This housing holds a steered wheel's kingpin and hangs on two suspension links. Datum: steering axis, z = 0 is 650 above ground.

- Tapered bearings 40 × 68 × 19 at z 12–31 and 70–89.
- Encoder, 84 across, on z 99: three M3 on 76 from 0°.
- Circular spline, 85 across, z 133–143, true to the bearings. Its carrier, 112 across, sits on z 140: six M5 on 102 from 0°, a 5 mm dowel at 30°.
- Foot ring below z 12: four M5 at (±36, ±20); its 96 bore reaches z 18.
- Link pins at x −150, z 60 and 200, in 18 mm bushes with 1 mm flanges; link cheeks 69.3 apart.
- Pod shell 150/145, z 15–208, slotted 75 wide.
- Five cables arrive from −x at z 145; two leave sideways by an M20 fitting, either side.
- A plate 64 × 116 on a foam gasket closes the knuckle's end at x −172: four M4 at y ±22, z 80 and 180.

Tyre: 1.5 kN up, 1.05 kN along or across. Outdoors. 80 yearly.

One block of 6061 does it all, milled on five sides. The spline's seat and the upper bearing's are bored in one set-up, so they share an axis. The lower bearing's seat faces down and is bored with the block turned over: held within 0.02 mm of that axis, it shifts the kingpin by about 0.02 mm at the gear.

A barrel, 96 and then 112 across, holds the bores. From it a knuckle 74 wide reaches to the link pins. Its end narrows to 67, which with two flanges leaves 0.3 mm between the cheeks. Braking puts up to (1,050 × 0.71 + 1,500 × 0.15) / 0.14 + 1,050 = 8 kN on the lower pin. Ears of 22 radius leave 13 mm of metal round each.

The knuckle is hollow for the cables: a pocket 52 by 84, open at the end, with 11 mm side walls that each take an M20 fitting, and 7.5 mm ones where the end narrows. A 25 mm hole leads on into the pod. A strip curved to the shell's radius fills the shell's slot.

The model, in CadQuery:

```python
"""Steering housing."""

import math
import cadquery as cq

PITCH = {3: 0.5, 4: 0.7, 5: 0.8}
CLOSE_PLAY = 0.02
LEAD_IN = 0.5
SHAFT_GRIP = 0.02
HOUSING_GRIP = 0.05
SMALL_DOWEL_D = 5
FOAM_GAP = 1


def circle(d, count, start=0):
    """Evenly spaced spots on a pitch circle."""
    angles = [math.radians(start + 360 * k / count) for k in range(count)]
    return [(d / 2 * math.cos(a), d / 2 * math.sin(a)) for a in angles]


def grid(xs, ys):
    return [(x, y) for x in xs for y in ys]


def both(*values):
    return [sign * v for v in values for sign in (1, -1)]


HEAD_Z = 650
PIVOT_Z = 780
FITTING_SIZE = 20
POD_D, SHELL_T, SEAM = 150, 2.5, 0.9
SHELL_Z = 15
LIGHT_Z = 208
LID_Z = 238
SPIGOT_H = 3
TAPER_OD, TAPER_W, TAPER_LOW, TAPER_HIGH = 68, 19, 12, 70  # bearing 32008
BARREL_D, BARREL_TOP, WAIST_D, WAIST_TOP, CHAMBER_Z = 112, 140, 96, 111, 99
FOOT_RING_SCREWS, CAN_SCREWS, CAN_DOWEL, CAN_DOWEL_DEPTH = grid(both(36), both(20)), circle(102, 6), circle(102, 1, 30), 7
RING_ENCODER_SCREWS = circle(76, 3)
FLUTE_D = 14
SPLINE_D = 85
SPLINE_SEAT = SPLINE_D + CLOSE_PLAY
KNUCKLE_W, KNUCKLE_STEP, KNUCKLE_GLAND = 74, -122, (-98, 125)
KNUCKLE_POCKET_W = 52
KNUCKLE_POCKET_Z = (88, 172)
KNUCKLE_POCKET_X = -83
POD_INLET_Z = 158
KNUCKLE_PLATE_SCREWS, KNUCKLE_LAND = grid([80, 180], both(22)), 4  # (z, y)
LINK_RISE = 140
LINK_REACH = 150
ROOT_Z = PIVOT_Z - LINK_RISE / 2
LUG_W = 67
EAR_R = 22
BUSH_D = 18

LOW_PIN_Z = ROOT_Z - HEAD_Z
KNUCKLE_END, SHELL_BORE = -LINK_REACH - EAR_R, POD_D - 2 * SHELL_T


def level(z):
    return cq.Workplane("XY", origin=(0, 0, z))


def underside(z):
    """The level at z, facing down."""
    return cq.Workplane(cq.Plane((0, 0, z), (1, 0, 0), (0, 0, -1)))


def facing_left(x):
    """The plane at x that faces -x; its spots are (z, y)."""
    return cq.Workplane("ZY", origin=(x, 0, 0))


def drill(body, mouth, spots, d, depth):
    return body.copyWorkplane(mouth).pushPoints(spots).hole(d, depth)


def tap(body, mouth, spots, size, depth):
    """A blind thread, with its core hole three pitches deeper."""
    body = drill(body, mouth, spots, size, depth)
    return drill(body, mouth, spots, round(size - PITCH[size], 1), depth + 3 * PITCH[size])


def seat_bore(body, mouth, spots, d, depth):
    """A bore with its lead-in."""
    return body.copyWorkplane(mouth).pushPoints(spots).cskHole(d, d + 2 * LEAD_IN, 90, depth)


def eared_end(x, back, low, high):
    """The side of the link carrier: a block from back to its pins at x, with an ear round each pin."""
    return (
        cq.Workplane("XZ", origin=(0, KNUCKLE_W / 2, 0))
        .moveTo(back, low)
        .lineTo(x + EAR_R, low)
        .threePointArc((x, low - EAR_R), (x - EAR_R, low))
        .lineTo(x - EAR_R, high)
        .threePointArc((x, high + EAR_R), (x + EAR_R, high))
        .lineTo(back, high)
        .close()
        .extrude(KNUCKLE_W)
        .edges("|Y")
        .filter(lambda e: abs(e.Center().x - x - EAR_R) < 0.1)
        .fillet(8.5)
    )


def knuckle_pocket(x, depth, land=0):
    low, high = KNUCKLE_POCKET_Z
    return (
        cq.Workplane("YZ", origin=(x, 0, 0))
        .center(0, (low + high) / 2)
        .rect(KNUCKLE_POCKET_W + 2 * land, high - low + 2 * land)
        .extrude(depth)
        .edges("|X")
        .fillet(10.5 + land)
    )


def barrel(z, d, height):
    """The kingpin's barrel, blended into the knuckle."""
    return (
        level(z)
        .circle(d / 2)
        .extrude(height)
        .union(level(z).center(-30, 0).rect(60, KNUCKLE_W).extrude(height))
        .edges("|Z")
        .filter(lambda e: e.Center().x < 0 and abs(math.hypot(e.Center().x, e.Center().y) - d / 2) < 0.01)
        .fillet(11)
    )


def make_steering_housing():
    top, strip = LOW_PIN_Z + LINK_RISE, SHELL_Z + SPIGOT_H + 0.3
    body = eared_end(-LINK_REACH, -POD_D / 4, LOW_PIN_Z, top)
    steps = (
        level(0)
        .pushPoints([((KNUCKLE_END - 1 + KNUCKLE_STEP) / 2, y) for y in both((LUG_W / 2 + KNUCKLE_W) / 2)])
        .rect(KNUCKLE_STEP - KNUCKLE_END + 1, KNUCKLE_W - LUG_W / 2)
        .extrude(LID_Z)
    )
    body = body.cut(steps)

    # the strip that closes the pod's shell
    strip_h = LIGHT_Z - SEAM - strip
    body = body.union(
        level(strip)
        .circle(POD_D / 2)
        .extrude(strip_h)
        .intersect(level(strip).center(-POD_D / 2, 0).rect(POD_D, KNUCKLE_W).extrude(strip_h))
    )
    centre = [(0, 0)]
    body = drill(body, level(LID_Z), centre, SHELL_BORE, LID_Z - BARREL_TOP)

    body = body.union(level(TAPER_LOW).circle(WAIST_D / 2).extrude(WAIST_TOP - TAPER_LOW))
    body = body.union(barrel(strip, WAIST_D, WAIST_TOP - strip))
    body = body.union(barrel(WAIST_TOP, BARREL_D, BARREL_TOP - WAIST_TOP))

    body = seat_bore(body, underside(TAPER_LOW), centre, TAPER_OD - HOUSING_GRIP, TAPER_W)
    body = seat_bore(body, level(BARREL_TOP), centre, SPLINE_SEAT, BARREL_TOP - CHAMBER_Z)  # it centres the circular spline itself, and is bored with the upper bearing's seat
    body = seat_bore(body, level(CHAMBER_Z), centre, TAPER_OD - HOUSING_GRIP, CHAMBER_Z - TAPER_HIGH)
    body = drill(body, level(TAPER_HIGH), centre, TAPER_OD - 7, TAPER_HIGH)

    body = body.cut(knuckle_pocket(KNUCKLE_POCKET_X, -100))
    body = body.cut(knuckle_pocket(KNUCKLE_END, FOAM_GAP, KNUCKLE_LAND))
    body = drill(body, facing_left(KNUCKLE_POCKET_X), [(POD_INLET_Z, 0)], 25, 15)  # harness into the pod
    body = drill(body, facing_left(KNUCKLE_POCKET_X), [(CHAMBER_Z + 6, 0)], 8, 44)  # lead of the kingpin's encoder
    body = drill(body, cq.Workplane("XZ", origin=(0, -KNUCKLE_W / 2, 0)), [KNUCKLE_GLAND], FITTING_SIZE, KNUCKLE_W)

    # pin bores, from both sides
    pins = [(-LINK_REACH, LOW_PIN_Z), (-LINK_REACH, top)]
    body = seat_bore(body, cq.Workplane("XZ", origin=(0, -LUG_W / 2, 0)), pins, BUSH_D, LUG_W / 2)
    body = seat_bore(body, cq.Workplane("ZX", origin=(0, LUG_W / 2, 0)), [(z, x) for x, z in pins], BUSH_D, LUG_W / 2)

    body = tap(body, underside(TAPER_LOW), FOOT_RING_SCREWS, 5, 13)
    body = tap(body, level(BARREL_TOP), CAN_SCREWS, 5, 15)
    body = drill(body, level(BARREL_TOP), CAN_DOWEL, SMALL_DOWEL_D - SHAFT_GRIP, CAN_DOWEL_DEPTH)
    body = drill(body, level(BARREL_TOP), RING_ENCODER_SCREWS, FLUTE_D, BARREL_TOP - CHAMBER_Z)  # room for tap and driver
    body = tap(body, level(CHAMBER_Z), RING_ENCODER_SCREWS, 3, 7)
    return tap(body, facing_left(KNUCKLE_END), KNUCKLE_PLATE_SCREWS, 4, 8)


result = make_steering_housing()
```
